Guide for one tube of a lifter's sliding arm. Positions run along the guide from its middle.
- The tube is 41.3 mm square and slides by hand, entering from either end.
- Fully out, its inner end stops 10 mm short of the middle. It then carries up to 1.27 kN sideways, 785 mm from the middle.
- A parallel guide lies alongside, with its centre 50.8 mm away, and is welded to this one.
- Where the pair sits above the hub, 10 mm lock pins pass through both guides at +150 and -150 mm, and at least one of them also holds the tube.
- From the glass side, an 8 mm sprung stop pin reaches the tube at +35 or -35 mm, to suit the end it enters by.
- An M5 screw at the middle of the outer side holds the lock pins' lanyards.
- Indoors; 120 a year.

Square tube of 50.8 x 3.8 mm fills the pitch to the next guide exactly, so the two touch and weld along their length. Its 43.2 mm inside leaves the arm about 1 mm of play a side. It is S355, sawn to 400 mm.

That length gives the extended arm 190 mm of hold. Its inner end then presses with 1,273 x 585 / 190 = 3.9 kN and the sleeve's mouth carries 5.2 kN. A shorter sleeve would raise both and let the arm droop more.

The 11 mm lock holes run through both walls at each end. They are drilled after welding, so they line up with the neighbour's. Two 8.2 mm holes in the wall toward the glass guide the stop pin closely, one for each way in. The lanyard's M5 thread is cut in the 3.8 mm wall, which is enough for a screw that only holds wires.

CAD program (CadQuery, mm):

```python
"""Outer sleeve. Its back guides the stop plunger's pin, for an arm that enters from either end."""

import cadquery as cq

M5 = (5, 0.8)
PLUNGER_GUIDE = 8.2
ARM_STEP = 75
SLEEVE, SLEEVE_WALL, SLEEVE_CORNER, SLEEVE_L = 50.8, 3.8, 7, 400  # 9 gauge telescoping tube without an inside seam: 1 of play a side
LOCK_X = 2 * ARM_STEP
LOCK_HOLE = 11
ARM_STOP_X = 35


def square_tube(w, h, wall, corner, length):
    bore = (
        cq.Workplane("XY")
        .box(length, w - 2 * wall, h - 2 * wall)
        .edges("|X")
        .fillet(corner - wall)
    )
    return cq.Workplane("XY").box(length, w, h).edges("|X").fillet(corner).cut(bore)


def sleeve_tube():
    """With holes for both lock pins."""
    lock_holes = (
        cq.Workplane("XZ")
        .pushPoints([(-LOCK_X, 0), (LOCK_X, 0)])
        .circle(LOCK_HOLE / 2)
        .extrude(SLEEVE, both=True)
    )
    return square_tube(SLEEVE, SLEEVE, SLEEVE_WALL, SLEEVE_CORNER, SLEEVE_L).cut(lock_holes)


plunger_guides = (
    cq.Workplane("XY")
    .pushPoints([(-ARM_STOP_X, 0), (ARM_STOP_X, 0)])
    .circle(PLUNGER_GUIDE / 2)
    .extrude(-SLEEVE)
)
screw_hole = cq.Workplane("XZ").circle(M5[0] / 2).extrude(-SLEEVE)

result = sleeve_tube().cut(plunger_guides).cut(screw_hole)
```
